A small robot car's wheel gearbox splits on a plane square to its axle, and this is the half away from the wheel; 12,000 are needed a year. Measured from the axle at the joint plane, it must carry the output shaft, which tapers from 5.26 mm at 1.4 mm depth to 5.09 mm at 9.4 mm, with up to 8 N across it. It also holds a 2 mm steel gear pin, 11.25 mm toward the motor, whose end lies 7 mm deep. One gear, 18.7 mm across, turns on the shaft with its back 1.3 mm deep, another, 14 mm across, on the pin with its back 4 mm deep. The motor, 20 mm across and 15 mm over its flats, starts at 25.5 mm and has a 6 mm bush. A 0.8 mm thick strap round its back hooks on to each half of the case, through a window 3.7 mm wide that starts at 32 mm. A flat mounting block meets the outer face 9.4 mm deep, with two M3 bolts at 20.6 mm, 17.5 mm apart. A deck passes 12.5 mm to one side of the axle. The case is greased and used indoors.

The loads are a few newtons and the shape is all pockets and bosses, so I mould it in ABS, in a two-plate mould parted at the joint face. Everything draws from that face with 0.7 degrees of draft on the main walls, which are 1.2 mm at the joint over a 1.3 mm floor.

The shaft runs directly in an 8 mm long bore, tapered as the shaft is, with 0.1 mm of play. Its boss rises to 1.4 mm below the joint and the pin's boss to 4.1 mm, so each gear has 0.1 mm of end play on a small thrust face. The pin's hole is 1.97 mm, a light press that keeps the pin upright while the gears are stacked.

Four 1.5 mm pegs line up the other half, and two 1.36 mm pilot holes take tapping screws. A neck reaches 11 mm along the motor, with a ramped lug outside for a retaining strap.

CAD program (build123d, mm):

```python
"""Gearbox base."""

import math
from build123d import *

UP = (Align.CENTER, Align.CENTER, Align.MIN)
DOWN = (Align.CENTER, Align.CENTER, Align.MAX)
DRAFT = 0.7
SLOPE = math.tan(math.radians(DRAFT))
SIDES = (-1, 1)
LEAD_IN = 0.3
M3_HOLE = 3.2
CASE_NOSE, CASE_BACK, CASE_HALF_H, CASE_HALF_W, CASE_R = -11.3, 25.5, 11.2, 9.4, 5
CASE_WALL, CASE_FLOOR = 1.2, 8.1
NECK_END, NECK_HALF_W = 36.5, 8.6
LUG_X, LUG_L, LUG_W, STRAP_T = 32, 2.5, 3.4, 0.8
MOUNT_X, MOUNT_PITCH = 20.6, 17.5  # TT gearmotor mounting holes
MOUNTS = [(MOUNT_X, side * MOUNT_PITCH / 2) for side in SIDES]
CASE_SCREWS = [(22.5, side * 4.9) for side in SIDES]
PEGS = [(x, side * y) for x, y in ((-8.4, 8.3), (6.9, 9.3)) for side in SIDES]
SHAFT_D = 5.4
SHAFT_PLAY, SHAFT_DRAFT = 0.1, 0.6
PIN_X = 11.25
PIN_D = 2
PIN_Z = -7
CROWN_Z = -4
SECOND_Z = -1.3
OUTPUT_Z = 5.2
END_PLAY = 0.1
MOTOR_D = 20
MOTOR_FLATS = 15
CAN_L = 20
CAP_L = 5
MOTOR_BOSS_D = 6
MOTOR_L = CAN_L + CAP_L


def flatted(diameter, flats):
    """A circle with two flats, which face along y."""
    with BuildSketch() as section:
        Circle(diameter / 2)
        Rectangle(diameter + 1, flats, mode=Mode.INTERSECT)
    return section.sketch


def funnel(radius, downward=False):
    """The lead-in of a bore that runs up, or down, from z = 0."""
    return Solid.make_cone(radius + LEAD_IN, radius, LEAD_IN, Plane.YX if downward else Plane.XY)


def case_plan(inset):
    with BuildSketch() as plan:
        with Locations(((CASE_NOSE + CASE_BACK) / 2, 0)):
            Rectangle(CASE_BACK - CASE_NOSE - 2 * inset, 2 * (CASE_HALF_H - inset))
        fillet(plan.vertices().group_by(Axis.X)[0], CASE_R - inset)
    return plan.sketch


def motor_seat():
    """The room for the motor, above the parting face; its end wall is drafted."""
    with BuildPart() as seat:
        extrude(Plane.YZ.offset(CASE_BACK - 1) * flatted(MOTOR_D + 0.1, MOTOR_FLATS + 0.1), MOTOR_L)
        with BuildSketch():
            with Locations((CASE_BACK - 0.1, 0)):
                Rectangle(NECK_END - CASE_BACK + 2, 2 * MOTOR_D, align=(Align.MIN, Align.CENTER))
        extrude(amount=CASE_FLOOR, taper=DRAFT, mode=Mode.INTERSECT)
    return seat.part


def inner_shaft_radius(z):
    """Behind its gear the output shaft thins by its draft"""
    return SHAFT_D / 2 - (OUTPUT_Z - z) * math.tan(math.radians(SHAFT_DRAFT))


def journal(low, high):
    """A bore for the output shaft, tapered as the shaft is, with a lead-in at the top."""
    with BuildPart() as bore:
        with Locations((0, 0, low)):
            Cone(inner_shaft_radius(low) + SHAFT_PLAY / 2, inner_shaft_radius(high) + SHAFT_PLAY / 2, high - low, align=UP)
        add(Pos(Z=high) * funnel(inner_shaft_radius(high - LEAD_IN) + SHAFT_PLAY / 2, downward=True))
    return bore.part


def case_shell():
    """What both halves of the gearbox share, above the parting face."""
    with BuildPart() as shell:
        # neck round the motor
        with BuildSketch(Plane.YZ.offset(CASE_BACK - 1)):
            add(flatted(2 * CASE_HALF_H, 2 * NECK_HALF_W))
        extrude(amount=NECK_END - CASE_BACK + 1)
        with BuildSketch():
            Rectangle(2 * NECK_END, 2 * NECK_END)
        extrude(amount=CASE_HALF_W, taper=DRAFT, mode=Mode.INTERSECT)
        # gear room
        extrude(case_plan(0), CASE_HALF_W, taper=DRAFT)
        fillet(shell.faces().sort_by(Axis.Z)[-1].edges(), 0.6)
        extrude(case_plan(CASE_WALL), CASE_FLOOR, taper=DRAFT, mode=Mode.SUBTRACT)
        # motor seat, and the hole for its bush
        add(motor_seat(), mode=Mode.SUBTRACT)
        with Locations(Plane.YZ.offset(CASE_BACK)):
            Cylinder(MOTOR_BOSS_D / 2 + 0.05, 2 * CASE_WALL + 1, mode=Mode.SUBTRACT)
        # bosses for bolts, screws and pegs
        for side in SIDES:
            with BuildSketch():
                with Locations((21.4, side * 6.75)):
                    RectangleRounded(7, 7.5, 2.2)
            extrude(amount=CASE_FLOOR + 0.2, taper=-DRAFT)
        with Locations(*PEGS):
            Cone(1.7, 1.7 + CASE_FLOOR * SLOPE, CASE_FLOOR, align=UP)
        with Locations(*MOUNTS):
            Cone(M3_HOLE / 2 + CASE_HALF_W * SLOPE, M3_HOLE / 2, CASE_HALF_W, align=UP, mode=Mode.SUBTRACT)
        # eye at the nose
        with BuildSketch():
            with Locations((CASE_NOSE - 2, 0)):
                RectangleRounded(5.4, 5.2, 0.6)
                Circle(1.3, mode=Mode.SUBTRACT)
        extrude(amount=1.25)
        # ramped lug for the strap
        with BuildSketch(Plane.XZ):
            with Locations((LUG_X, NECK_HALF_W)):
                Polygon((0, 0), (LUG_L, 0), (0.8, STRAP_T), (0, STRAP_T), align=None)
        extrude(amount=LUG_W / 2, both=True)
    return shell.part


pin_hole = PIN_D / 2 - 0.015
with BuildPart() as base:
    add(mirror(case_shell(), Plane.XY, mode=Mode.PRIVATE))
    with Locations((0, 0, -CASE_FLOOR)):
        Cone(3.8, 3.7, CASE_FLOOR + SECOND_Z - END_PLAY, align=UP)
    with Locations((PIN_X, 0, -CASE_FLOOR)):
        Cone(2.2, 2.1, CASE_FLOOR + CROWN_Z - END_PLAY, align=UP)
    add(journal(-CASE_HALF_W, SECOND_Z - END_PLAY), mode=Mode.SUBTRACT)
    with Locations((PIN_X, 0, PIN_Z)):
        Cylinder(pin_hole, -PIN_Z, align=UP, mode=Mode.SUBTRACT)
    add(Pos(PIN_X, 0, CROWN_Z - END_PLAY) * funnel(pin_hole, downward=True), mode=Mode.SUBTRACT)
    with Locations(*PEGS):
        Cylinder(0.75, 2.5, align=UP)
    chamfer(base.edges().group_by(Axis.Z)[-1], 0.2)
    with Locations(*CASE_SCREWS):
        Cylinder(0.68, 6, align=DOWN, mode=Mode.SUBTRACT)

result = base.part
```
